At the operator's end of a router, a cover closes the bay above the vacuum blowers. Positions count from the bed's front edge, its middle and the plane on which the cover lies.

- It rests on two cross tubes, 140 and 900 mm back, 120 mm deep and tapped M5 at 300 and 900 mm either side of the middle. The table's edge begins at 1,005 mm.
- The front must hide the tubes and carry two emergency stop buttons for 22 mm holes, 770 mm either side and 62 mm below the plane.
- On each side, ball blocks pass below it. They reach 1,125 mm from the middle and up to 25 mm under the plane.
- A tool length sensor stands 990 mm left and 970 mm back, on two M5 screws 60 mm apart, with its cable going down.
- Holders up to 10 kg may be laid on it. Nobody stands there.
- 30 a year.

One folded sheet does all of this: top, front and two side skirts. I use 3.04 mm S235, laser-cut and bent, with reliefs where the front and side folds meet.

The top is 2,200 mm wide and ends at 1,000 mm, 5 mm short of the table. The front hangs 123 mm from the top face, which covers the sheet's own thickness and the 120 mm tubes. It carries the two 22.3 mm button holes.

The skirts stiffen the side edges, but the ball blocks limit them. At 24 mm deep from the top face they end 4 mm above the blocks.

Eight 6.5 mm holes take the M5 screws with room for the welded tubes' scatter. The sensor's two holes take clinch nuts, since nobody can hold a nut under the deck, and a 14 mm hole passes its cable.

Between the tubes a 10 kg load sags the sheet by about 2 mm. It is a shelf, not a step.

The model, in build123d:

```python
"""End deck. z = 0 is its top face, 3.04 mm above the plane on which it lies; BED_TOP, DECK_TOP and BUTTON_Z count from the floor."""

from build123d import *

T2 = 2.28
T3 = 3.04
T5 = 4.76
T6 = 6.35
BEND_R = {T2: 2.5, T3: 3.5, T5: 5.5, T6: 8}
CLINCH = {5: (6.4, 8.7, 2), 6: (8.7, 11, 4)}  # self-clinching nuts: shank, body, height
PX, NX, PY, NY, PZ, NZ = (1, 0, 0), (-1, 0, 0), (0, 1, 0), (0, -1, 0), (0, 0, 1), (0, 0, -1)
SIDES = (1, -1)  # right, left


def row(count, pitch, middle=0):
    return [middle + pitch * (k - (count - 1) / 2) for k in range(count)]


def grid(us, vs):
    return [(u, v) for u in us for v in vs]


BED_TOP = 800
DECK_MEMBER_YS = (140, 900)
DECK_W, DECK_L, FASCIA, DECK_SKIRT, DECK_SCREW_XS = 2200, 1000, 123, 24, row(4, 600)
DECK_TOP = BED_TOP + T3
BUTTON_X, BUTTON_Z = 770, 738
GAUGE_AT, GAUGE_HOLES = (-990, 970), row(2, 60)


def at(x, y, z, way=PZ, x_dir=None):
    """A place whose z axis looks along way."""
    return Plane((x, y, z), x_dir or {PZ: PX, NZ: PX, PX: PY, NX: NY, NY: PX, PY: NX}.get(way, PY), way).location


def block(x0, x1, y0, y1, z0, z1, mode=Mode.ADD):
    with Locations(((x0 + x1) / 2, (y0 + y1) / 2, (z0 + z1) / 2)):
        Box(abs(x1 - x0), abs(y1 - y0), abs(z1 - z0), mode=mode)


def drill(spots, d, depth=None, way=PZ):
    """Holes into the face that looks along way."""
    with Locations(*[at(*(*p, 0)[:3], way) for p in spots]):
        Hole(d / 2, depth)


def prism(sketch, z0, z1, plane=Plane.XY, mode=Mode.ADD):
    extrude(plane.offset(z0) * sketch, z1 - z0, dir=plane.z_dir, mode=mode)


def folded(points, t):
    """The section of a folded sheet: points lie on one face, and the metal is to the left of them."""
    corners = [Vector(*p) for p in points]
    ways = [(b - a).normalized() for a, b in zip(corners, corners[1:])]
    lefts = [Vector(-w.Y, w.X) for w in ways]
    others = [p + (a + b) * (t / (1 + a.dot(b))) for p, a, b in zip(corners, [lefts[0], *lefts], [*lefts, lefts[-1]])]
    with BuildSketch(mode=Mode.PRIVATE) as sketch:
        Polygon(*corners, *others[::-1], align=None)
        for k in range(1, len(corners) - 1):
            outer, inner = (corners[k], others[k]) if ways[k - 1].cross(ways[k]).Z > 0 else (others[k], corners[k])
            for corner, r in ((inner, BEND_R[t]), (outer, BEND_R[t] + t)):
                fillet(sketch.vertices().sort_by_distance(corner)[0], r)
    return sketch.sketch


half, relief = DECK_W / 2, BEND_R[T3] + T3 + 1
with BuildPart() as deck:
    prism(folded([(half, -DECK_SKIRT), (half, 0), (-half, 0), (-half, -DECK_SKIRT)], T3), -DECK_L, -relief, Plane.XZ)
    prism(folded([(20, 0), (-T3, 0), (-T3, -FASCIA)], T3), relief - half, half - relief, Plane.YZ)
    block(-half, half, -T3, 0, -FASCIA, -relief - T3)
    drill(grid(DECK_SCREW_XS, DECK_MEMBER_YS), 6.5)
    drill([(GAUGE_AT[0] + u, GAUGE_AT[1]) for u in GAUGE_HOLES], CLINCH[5][0])
    drill([GAUGE_AT], 14)
    drill([(side * BUTTON_X, 0, BUTTON_Z - DECK_TOP) for side in SIDES], 22.3, 5, NY)  # IEC 60947-5-1

result = deck.part
```
